- Holds two gearmotors side by side in a crawler's hull and sets the mesh of their mitre pinions with the wheels on the rear axles.
- Datum: rear axle line, middle plane, bay floor. The bay is 47 mm wide; a board carrier lies 30 mm above the floor.
- Motor axes: x ±11.5, 14.5 mm up. Gearhead faces 24 mm ahead of the axle; pilot 12 mm; four M2.5 threads on a 17 mm circle at 45°.
- Each pinion's hub runs in a ball bearing 10 × 22 × 6, whose rear face lies 12 mm ahead of the axle. Pinion teeth reach 10.7 mm radius.
- Mitre wheels and their clips start 17 mm from the middle; shaft ends at 15.5 mm.
- Floor: M3 threads at x ±8, 2 mm ahead of the axle; a 3 mm dowel at x 0, 4 mm behind it, 3 mm proud.
- 1.6 N m a motor, 186 N at the teeth.
- 200 a year.

Mesh depends on each bearing seat lying in line with its gearhead pilot, so one 12 mm block of milled 6061-T6 holds both. From the rear come the 22 mm seats, 6 mm deep, then a 19.5 mm relief. A 3 mm wall remains for the motor screws and pilot.

A foot 30 mm wide reaches back between the mitre wheels. It is 8 mm high in the middle for stiffness, and scooped to 22.8 mm diameter round each pinion, which leaves 0.7 mm beyond the teeth. Its screws clamp 3 mm of metal.

The foot ends in a fork open to the rear. The bracket is lowered ahead of its place and slid back until the fork stops on the dowel, so the teeth enter mesh endwise.

One M3 thread between the seats takes a washer that retains both bearings. The price of 23 mm motor spacing is a web of 1 mm between the seats and about as much outside them.

CAD program (CadQuery, mm):

```python
"""Motor bracket. Each pinion's bearing seat is bored in line with its gearhead's pilot. The bracket slides rearward into mesh until the fork in its foot stops on the dowel. Here y runs rearward with the rear axle at y = 180, and z runs up with the bay floor at z = 28."""

import math
import cadquery as cq

WHEEL_D = 85
AXLE_Z = WHEEL_D / 2
MODULE = 1
TEETH = 45
GEAR_PITCH = MODULE * TEETH
AXLE_YS = [2 * GEAR_PITCH * k for k in range(3)]
DRIVE_Y = AXLE_YS[2]
SIDES = (1, -1)
PITCH = {2: 0.4, 2.5: 0.45, 3: 0.5, 4: 0.7, 5: 0.8}
CLEAR = {2: 2.4, 2.5: 2.9, 3: 3.4, 4: 4.5, 5: 5.5}
M3_TAP = 7
M3_COUNTERBORE = 6
PLAY = 0.05  # of a spigot in its bore
DOWEL_D = 3
BAY_W = 47
BAY_FLOOR = 28
MOTOR_X = 11.5
MOTOR_BOSS = 12
MOTOR_CIRCLE = 17
PINION_SEAT = 12
PINION_D = 22
PINION_W = 6
PINION_LIP = 19.5
MOTOR_Y = DRIVE_Y - 24
BRACKET_T, BRACKET_TOP, MOTOR_WALL, MOTOR_COUNTERBORE = DRIVE_Y - PINION_SEAT - MOTOR_Y, 56, 3, 4.8
FOOT_W, FOOT_T, FOOT_RIB, FOOT_REAR, SCALLOP_D = 30, 3, 8, 188, PINION_D + 0.8
FOOT_Y = 178
FOOT_SCREW_X = 8
FORK_Y = 184
FORK_W = DOWEL_D + PLAY
FORK_DEEP = 3.5
RETAINER_Z = 51


def polar(radius, angle):
    return radius * math.cos(math.radians(angle)), radius * math.sin(math.radians(angle))


def core_depth(m, depth):
    return depth + 1.6 * PITCH[m]


def astern(z):
    """Workplane on the back of the plate, facing rearward."""
    return cq.Workplane(cq.Plane(origin=(0, back, z), xDir=(-1, 0, 0), normal=(0, 1, 0)))


MOTOR_HOLES = [polar(MOTOR_CIRCLE / 2, 45 + 90 * k) for k in range(4)]

back = MOTOR_Y + BRACKET_T

# plate and foot
bracket = (
    cq.Workplane("XY", origin=(0, MOTOR_Y + BRACKET_T / 2, BAY_FLOOR))
    .box(BAY_W - 2 * PLAY, BRACKET_T, BRACKET_TOP - BAY_FLOOR, centered=(True, True, False))
    .edges("|Y")
    .chamfer(1)
)
foot = cq.Workplane("XY", origin=(0, (back + FOOT_REAR) / 2, BAY_FLOOR)).box(
    FOOT_W, FOOT_REAR - back, FOOT_RIB, centered=(True, True, False)
)
bracket = bracket.union(foot)

# motor pilot, pinion seat and scallop, all on one axis
boss_r = MOTOR_BOSS / 2
seat_r = (PINION_D + 0.01) / 2
seat_rim_r = PINION_D / 2 + 0.3
bore = (
    cq.Workplane("XY")
    .polyline(
        [
            (0, MOTOR_Y),
            (boss_r + 0.3, MOTOR_Y),
            (boss_r, MOTOR_Y + 0.3),
            (boss_r, MOTOR_Y + MOTOR_WALL),
            (PINION_LIP / 2, MOTOR_Y + MOTOR_WALL),
            (PINION_LIP / 2, back - PINION_W),
            (seat_r, back - PINION_W),
            (seat_r, back - (seat_rim_r - seat_r)),
            (seat_rim_r, back),
            (SCALLOP_D / 2, back),
            (SCALLOP_D / 2, FOOT_REAR),
            (0, FOOT_REAR),
        ]
    )
    .close()
    .revolve(360, (0, 0, 0), (0, 1, 0))
)
for s in SIDES:
    bracket = bracket.cut(bore.translate((s * MOTOR_X, 0, AXLE_Z)))

# motor screws, retainer screw and foot screws
bracket = (
    bracket.copyWorkplane(astern(AXLE_Z))
    .pushPoints([(s * MOTOR_X + x, z) for s in SIDES for x, z in MOTOR_HOLES])
    .cboreHole(CLEAR[2.5], MOTOR_COUNTERBORE, BRACKET_T - MOTOR_WALL, BRACKET_T)
    .copyWorkplane(astern(RETAINER_Z))
    .pushPoints([(0, 0)])
    .cboreHole(3 - PITCH[3], 3, M3_TAP, core_depth(3, M3_TAP))
    .copyWorkplane(cq.Workplane("XY", origin=(0, FOOT_Y, BAY_FLOOR + FOOT_RIB)))
    .pushPoints([(s * FOOT_SCREW_X, 0) for s in SIDES])
    .cboreHole(CLEAR[3], M3_COUNTERBORE, FOOT_RIB - FOOT_T, FOOT_RIB)
)

# fork for the dowel
fork = (
    cq.Workplane("XY", origin=(0, 0, BAY_FLOOR))
    .moveTo(-FORK_W / 2, FOOT_REAR)
    .lineTo(-FORK_W / 2, FORK_Y)
    .threePointArc((0, FORK_Y - FORK_W / 2), (FORK_W / 2, FORK_Y))
    .lineTo(FORK_W / 2, FOOT_REAR)
    .close()
    .extrude(FORK_DEEP)
)

result = bracket.cut(fork)
```
